Two geared swivels aim a robot's water cannon; one cover design closes both. Datum: the gear housing's top face and the swivel's axis, z up.

- Housing: 128 wide, bore 120; M6 screws pass at (±52, −44) and (±38, 56).
- Ball bearing 75 × 105 × 16, top at z −4. The cover holds its outer ring.
- A worm wheel's rim, 117.4 across, turns below z −21.
- Its worm, 28 across, lies along x at y −68.2, z −28.
- A rotating collar, 81 across, passes through with an O-ring in a groove 76.3 across, cord 3.
- The rotating pipe, with a stop lug that reaches out to radius 60, sweeps over the cover above z 11. The heads of the housing's screws stand outside the lug's path.
- M6 stop screws at radius 56: 119° and 241° for one swivel, 91° and 324° for the other.
- Bearing load: 6.5 kN upward on pressure test; 7.6 kN sideways from the jet.
- Grease inside, spray outside; liquid gasket seals the cover to the housing's top face. 400 a year.

The bearing must run true to the housing, so its seat and the spigot that centres the cover are cut in one set-up, milled from 6061 plate. A casting would need the same cuts and a pattern as well.

The spigot is 119.94 in a 120 bore, and the seat is 104.98, a light press. The seat reaches z −19 and stays 2 mm clear of the wheel. Below z −14 the spigot steps in to 112, which clears the worm by just over 1 mm. The outer ring pushes up on a shoulder between 98 and 105 across: 6,500 N / 1,116 mm² = 6 MPa. Inside 98 the face is relieved by 1 mm, so the inner ring can't rub.

The plate is 10 thick, 1 mm under the sweeping pipe. Its 81.2 bore squeezes the O-ring to 2.45, about 18%. All four stop holes are in every cover, so both swivels take the same part. They are blind, and let no water into the grease.

The model, in CadQuery:

```python
"""Housing cover. Here z starts at the gear housing's underside, so the brief's datum, its top face, is at z 70."""

import math
import cadquery as cq

SLEW_RANGE = (-45, 45)
ELEVATION_RANGE = (-15, 80)
STOP_R = 56
STOP_CLEAR = 16
HOUSING_X = 64
HOUSING_H = 70
HOUSING_TURN = 60
COVER_T = 10
UPPER_BEARING_Z = 50
SHOULDER_Z = 66
COVER_TOP = HOUSING_H + COVER_T
JOINT_SCREWS = [(s * x, y) for s in (-1, 1) for x, y in ((52, -44), (38, 56))]
PITCH = 1  # M6


def polar(r, angle):
    return r * math.cos(math.radians(angle)), r * math.sin(math.radians(angle))


def stop_screws(first, last):
    """Their heads meet the rotating pipe's lug 1.5 degrees past each end of its range: a backstop when it is turned by hand."""
    return [polar(-STOP_R, first - STOP_CLEAR), polar(-STOP_R, last + STOP_CLEAR)]


STOP_SCREWS = {"slew": stop_screws(*SLEW_RANGE), "elevation": stop_screws(*(180 + HOUSING_TURN - angle for angle in ELEVATION_RANGE[::-1]))}

rim = UPPER_BEARING_Z + 1

flange = (
    cq.Workplane("XY", origin=(0, 0, HOUSING_H))
    .rect(2 * HOUSING_X, 2 * HOUSING_X)
    .extrude(COVER_T)
    .edges("|Z")
    .fillet(22)
)
spigot = (
    cq.Workplane("XY", origin=(0, 0, rim))
    .circle(112 / 2)
    .extrude(5)
    .union(cq.Workplane("XY", origin=(0, 0, rim + 5)).circle(119.94 / 2).extrude(HOUSING_H - rim - 5))
)

# Half section of the bore, with 1 mm lead-ins at both mouths
bore = (
    cq.Workplane("XZ")
    .polyline([
        (0, rim),
        (104.98 / 2 + 1, rim),
        (104.98 / 2, rim + 1),  # 105 M7
        (104.98 / 2, SHOULDER_Z),
        (98 / 2, SHOULDER_Z),
        (98 / 2, SHOULDER_Z + 1),
        (81.2 / 2, SHOULDER_Z + 1),
        (81.2 / 2, COVER_TOP - 1),
        (81.2 / 2 + 1, COVER_TOP),
        (0, COVER_TOP),
    ])
    .close()
    .revolve(360, (0, 0), (0, 1))
)

# Blind tapped holes; the core hole runs three pitches further.
stops = STOP_SCREWS["slew"] + STOP_SCREWS["elevation"]
thread_depth = COVER_T - 0.5

result = (
    flange.union(spigot)
    .cut(bore)
    .faces(">Z")
    .workplane(origin=(0, 0, COVER_TOP))
    .pushPoints(stops)
    .hole(6, thread_depth)
    .pushPoints(stops)
    .hole(6 - PITCH, thread_depth + 3 * PITCH)
    .pushPoints(JOINT_SCREWS)
    .hole(6.6)
)
```
